- Hangs the rear of a quadcopter's battery tray below its frame. Two share the load.
- Datum: the underside of the frame plate. The top of the tray's cross bar lies 44 mm below it.
- Above: an M3 × 8 screw, with thread lock, comes down through the 2 mm plate.
- Below: an M4 × 12 thumb screw comes up through the 4 mm bar, which is 12 mm wide with a 4.5 mm hole. Customers undo it by hand, often.
- Load: 23 N of pull in a hard landing.
- Outdoors, dry.
- 4,000 a year.

A post with a thread in each end is a plain turning job, and 6061-T6 keeps it light. Anodising protects it outdoors.

The length is the 44 mm between plate and bar. The thumb screw has 12 − 4 = 8 mm left for the post, which is two diameters of thread and suits a screw that is undone often; the M4 thread is 10 mm deep. The M3 screw enters 6 mm, in a thread 8 mm deep. Neither screw can bottom before it clamps. Undoing the thumb screw also turns the round post the way that loosens it from the M3 screw; the thread lock there holds it.

The load is small: 23 N on an M3 core of about 5 mm² is 5 MPa. The 9 mm diameter comes from the lower joint. After its 0.4 mm edge breaks, the end face is 8.2 mm across and leaves a ring 1.8 mm wide round the bar's hole.

The part in CadQuery (millimetres):

```python
"""Rear tray post. It stands on the cross bar at z = 0, M4 thread down; the frame plate's underside is at z = 44."""

import math
import cadquery as cq


def tan(degrees):
    return math.tan(math.radians(degrees))


LEAD_IN = 0.3
PLATE_T = 2
PLATE_GAP = 30
DECK = PLATE_GAP / 2 + PLATE_T
TRAY_T, TRAY_Z = 3, -50  # thickness of each of the tray's two plates, and height of the front one's underside from midway between the frame's two plates
LAP_SPACER = 8
BAY_Z = TRAY_Z - LAP_SPACER - TRAY_T  # the underside of the tray's rear plate, which is the cross bar's top
REAR_POST = (9, -DECK - BAY_Z)
TRAY_POST_M4, TRAY_POST_M3 = 10, 8  # depths of their threads


def tapped(d, pitch, depth, z, way):
    """The half section of a blind tapped hole, from the drill's point to its mouth at z."""
    core, drilled = (d - pitch) / 2, depth + 3 * pitch
    return ((0, z + way * (drilled + core / tan(59))), (core, z + way * drilled), (core, z + way * depth), (d / 2, z + way * depth), (d / 2, z + way * LEAD_IN), (d / 2 + LEAD_IN, z))


def post_profile(d, length, edge=0.4):
    return (d / 2 - edge, 0), (d / 2, edge), (d / 2, length - edge), (d / 2 - edge, length)


def tray_post(d, length):
    points = [*tapped(4, 0.7, TRAY_POST_M4, 0, 1), *post_profile(d, length), *tapped(3, 0.5, TRAY_POST_M3, length, -1)[::-1]]
    return cq.Workplane("XZ").polyline(points).close().revolve(360, (0, 0, 0), (0, 1, 0))


result = tray_post(*REAR_POST)
```
